This pad is the soft end of a robot thumb, used to pick up small parts against a forefinger with 32 N, and 300 are needed a year. With the tip joint's axis as origin, x toward the object and z to the end, its metal bed runs from x -6.5 at z 7 over x -5 at z 16.2 to x -5.9 at z 30, and a shelf closes it below, at z 7 to 7.8; the corner between them has a radius of 2 and the bend at z 16.2 one of 20; the metal tip is about 15 mm wide there and the pad should continue its outline. A touch film 8 mm wide and 0.3 thick covers the bed from z 8 to 22.5, and its lead, 2.4 wide and 0.3 thick, leaves through a 2.8 hole along z at x -4.5, which opens in the corner of bed and shelf.

A pinch on a small part needs a surface that gives way and wraps round it. The pad is therefore a full fingertip of nitrile rubber, pressed in a mould and bonded: about 8.5 mm thick at z 12, thinning to a round end at z 28.5.

The thick part lies near the shelf, which supports the rubber when the thumb pushes an object away from the palm. When it drags one toward the palm, the rubber is pulled away from the shelf and the bond holds it. Toward the end the pad gets thinner and therefore firmer, which suits picking from a table.

Seven cross grooves from z 10 to 22 are 0.6 wide and 0.35 deep at the crest and fall away toward the flanks. They stop before the end, which stays smooth.

At the back a recess 0.3 deep and 8.4 wide takes the film with 0.2 of play. It runs down to the shelf, but its depth is measured along x: round the corner it thins to under 0.2 where the lead turns into its hole, so by itself it would pinch the 0.3 lead there. A pocket at the hole's mouth therefore gives the lead room to turn: it is 3 wide and reaches from the bed to x -4.5 and from the shelf up to z 8.5.

The part in CadQuery (millimetres):

```python
"""Tip pad."""

import math
import cadquery as cq

FILM_T = 0.3  # touch arrays
FILM_GAP = 0.2
GROOVE_PITCH = 2
GROOVE_W = 0.6
GROOVE_DEPTH = 0.35
TIP_ROWS = [(-9, 7.7, -9, 3, -3), (-3, 7.7, -10.2, 3, -3.5), (3.7, 7.7, -11.2, 3, -4.5), (12, 7.5, -9.4, 2.8, -5.2), (19.5, 7.1, -8.3, 1.5, -5.1),
            (23.8, 6.3, -8.2, -0.1, -5.2), (26.5, 4.8, -7.9, -2, -5.4), (28, 2.8, -7.2, -3.8, -5.6),
            (28.5, 0.9, -6.2, -5.1, -5.7)]  # z, half width, back, front, widest line
TIP_BED = [(6, 7.8), (-6.5, 7), (-5, 16.2), (-5.9, 30), (6, 30)]  # x, z


def running(steps):
    """The distance run before each step and after the last."""
    run = [0]
    for step in steps:
        run.append(run[-1] + step)
    return run


def last_at(values, s):
    """The index of the last of the rising values that is not above s."""
    return sum(v <= s for v in values) - 1


def smooth(rows, s):
    """The row at s, on curves through the rows that never overshoot them."""
    k = min(max(last_at([r[0] for r in rows], s), 0), len(rows) - 2)
    rate = lambda i, j: (rows[i + 1][j] - rows[i][j]) / (rows[i + 1][0] - rows[i][0])
    h, t, out = rows[k + 1][0] - rows[k][0], (s - rows[k][0]) / (rows[k + 1][0] - rows[k][0]), []
    for j in range(1, len(rows[0])):
        before, here, after = rate(max(k - 1, 0), j), rate(k, j), rate(min(k + 1, len(rows) - 2), j)
        p, q = (2 * a * here / (a + here) if a * here > 0 else 0 for a in (before, after))
        out.append((1 + 2 * t) * (1 - t) ** 2 * rows[k][j] + t * (1 - t) ** 2 * h * p + t * t * (3 - 2 * t) * rows[k + 1][j] + t * t * (t - 1) * h * q)
    return out


def oval(z, half, back, front, widest, full):
    """A digit's section at z. full: 2 for an ellipse, 3 for a full shape, as (back, front)."""
    edges = []
    for side, high, power in ((1, back - widest, full[0]), (-1, front - widest, full[1])):
        bulge = lambda v: math.copysign(abs(v) ** (2 / power), v)
        fine = [cq.Vector(side * half * bulge(math.cos(k * math.pi / 200)), widest + high * bulge(math.sin(k * math.pi / 200)) * (0 < k < 200), z)
                for k in range(201)]
        run = running((b - a).Length for a, b in zip(fine, fine[1:]))
        marks = [(last_at(run, run[-1] * k / 10), run[-1] * k / 10) for k in range(1, 10)]
        points = [fine[0], *(fine[i] + (fine[i + 1] - fine[i]) * ((s - run[i]) / (run[i + 1] - run[i])) for i, s in marks), fine[-1]]
        tangents = [cq.Vector(0, math.copysign(run[-1] / 10, high) * k, 0) for k in (1, -1)]
        edges.append(cq.Edge.makeSpline(points, tangents=tangents, parameters=list(range(11)), scale=False))
    return cq.Wire.assembleEdges(edges)


def digit(rows, full, count):
    """A smooth solid along z through rows (z, half width, back, front, widest line)."""
    run = running(math.hypot(b[0] - a[0], b[1] - a[1]) for a, b in zip(rows, rows[1:]))
    table = [(s, *r) for s, r in zip(run, rows)]
    return cq.Solid.makeLoft([oval(*smooth(table, run[-1] * k / (count - 1)), full) for k in range(count)])


tip_skin = cq.Workplane(obj=digit(TIP_ROWS, (3.4, 2.8), 28)).rotate((0, 0, 0), (0, 0, 1), -90)

tip_pad_room = (
    cq.Workplane("XZ")
    .workplane(offset=-12)
    .polyline(TIP_BED)
    .close()
    .extrude(24)
    .edges(cq.selectors.NearestToPointSelector((-5, 0, 16.2)))
    .fillet(20)
    .edges(cq.selectors.NearestToPointSelector((-6.5, 0, 7)))
    .fillet(2)
)

film_bottom, film_top = 8 - 5 * FILM_GAP, 22.5 + FILM_GAP
tip_film = tip_pad_room.cut(tip_pad_room.translate((FILM_T, 0, 0))).intersect(
    cq.Workplane("XY")
    .box(10, 8 + 2 * FILM_GAP, film_top - film_bottom, centered=(False, True, False))
    .translate((-10, 0, film_bottom))
)

part = tip_skin.intersect(tip_pad_room)

for z in range(10, 23, GROOVE_PITCH):  # cross grooves
    crest = tip_skin.val().intersect(cq.Face.makePlane(60, 60, (0, 0, z), (0, 0, 1))).BoundingBox().xmax
    floor = crest - GROOVE_DEPTH
    groove = (
        cq.Workplane("XY")
        .workplane(offset=z - GROOVE_W / 2)
        .polyline([(floor, -3.5), (crest - 3.5, -8), (8, -8), (8, 8), (crest - 3.5, 8), (floor, 3.5)])
        .close()
        .extrude(GROOVE_W)
        .edges("|Z")
        .filter(lambda e: abs(e.Center().x - floor) < 0.01)
        .fillet(4)
    )
    part = part.cut(groove)

part = part.cut(tip_film)

# pocket in which the film's lead turns into its hole
part = part.cut(cq.Workplane("XY").box(3.5, 3, 2.5, centered=(False, True, False)).translate((-8, 0, 6)))

result = part
```
